- Joins the foot of a shower's riser pipe to a G3/4 union, so that the pipe can be fitted without being turned.
- Heights count upward from the face that rests on the union's flat seal, 24 mm outside and 15 mm inside.
- The union nut slips over from the pipe's side before assembly. Its core is 24.5 mm; its lip is 2.5 mm thick with a 22.2 mm bore, and must stay free to turn.
- The brass pipe, 24 mm outside, ends at 5.5 mm. Its mouth is 22.1 mm across and 5 mm deep, with a lead-in for an O-ring; behind that it is tapped M22 × 1 to 15 mm deep.
- Water at up to 10 bar and 80 °C passes through, 12 l/min or more.
- Once fitted, it stays in the pipe for good.
- Needed: 20,000 a year.

All its features are round and on one axis, so it is turned from brass CW617N bar. It is hidden, so it isn't plated.

A 24 × 2.5 mm flange sits on the seal and takes the nut's lip. At 10 bar the water pushes with 452 N over the 24 mm face; the shoulder left outside the 22.2 mm bore is 65 mm², so it bears 7 MPa. The neck above is 3 mm long, which leaves the 2.5 mm lip 0.5 mm of play.

The part in the pipe has an O-ring groove with a 19.1 mm root, which squeezes a 2 mm ring by 25%. A 2 mm relief follows, then 6 mm of M22 × 1 thread, set with thread lock. The ring seals, so the thread only holds.

There is no room outside for a spanner. A 12 mm hexagon is broached right through instead: it takes the key and then serves as the waterway. Its corners leave 2.6 mm of wall under the groove.

The model, in FreeCAD:

```python
"""Riser nipple."""

import math

import FreeCAD as App
import Part
from FreeCAD import Vector

M22 = 22
M22_CORE = M22 - 1
GLAND = 2.8
GLAND_DEPTH = 1.5
PLAY = 0.1
LEAD = 0.5
RISER_KEY = 12
SEAL_SET = 1.7
LIP = 2.5
FLANGE_D = 24
FLANGE_T = 2.5
UNION_GAP = 0.5
OUTLET_TOP = 105
NIPPLE_AT = OUTLET_TOP + SEAL_SET
PIPE = (NIPPLE_AT + FLANGE_T + LIP + UNION_GAP, 805)
PIPE_MOUTH = (22.1, 5)
PIPE_RING = 2.4
PIPE_NOSE = 13

PLUG_THREAD = PIPE_MOUTH[1] + 2


def pipe_plug(land):
    """Screws into an end of the lower pipe with thread lock, and seals by an O-ring in the pipe's counterbore"""
    mouth = (PIPE_MOUTH[0] - PLAY) / 2
    root = PIPE_MOUTH[0] / 2 - GLAND_DEPTH
    neck = (M22_CORE - 0.5) / 2
    profile = [
        (0, 0),
        (mouth, 0),
        (mouth, PIPE_RING - GLAND / 2),
        (root, PIPE_RING - GLAND / 2),
        (root, PIPE_RING + GLAND / 2),
        (mouth, PIPE_RING + GLAND / 2),
        (mouth, land),
        (neck, land),
        (neck, PLUG_THREAD),
        (M22 / 2, PLUG_THREAD),
        (M22 / 2, PIPE_NOSE - LEAD),
        (M22 / 2 - LEAD, PIPE_NOSE),
        (0, PIPE_NOSE),
        (0, 0),
    ]
    wire = Part.makePolygon([Vector(r, 0, z) for r, z in profile])
    return Part.Face(wire).revolve(Vector(0, 0, 0), Vector(0, 0, 1), 360)


start = PIPE[0] - NIPPLE_AT
length = start + PIPE_NOSE

plug = pipe_plug(PIPE_MOUTH[1])
plug.translate(Vector(0, 0, start))

key_r = RISER_KEY / math.cos(math.pi / 6) / 2
corners = [
    Vector(key_r * math.cos(i * math.pi / 3), key_r * math.sin(i * math.pi / 3), 0)
    for i in range(6)
]
key = Part.Face(Part.makePolygon(corners + corners[:1])).extrude(Vector(0, 0, length))

nipple = (
    Part.makeCylinder(FLANGE_D / 2, FLANGE_T)
    .fuse(Part.makeCylinder((PIPE_MOUTH[0] - PLAY) / 2, start))
    .fuse(plug)
    .removeSplitter()
    .cut(Part.makeCylinder((RISER_KEY + 0.2) / 2, length))
    .cut(key)
    .removeSplitter()
)

result = nipple
Part.show(result)
```
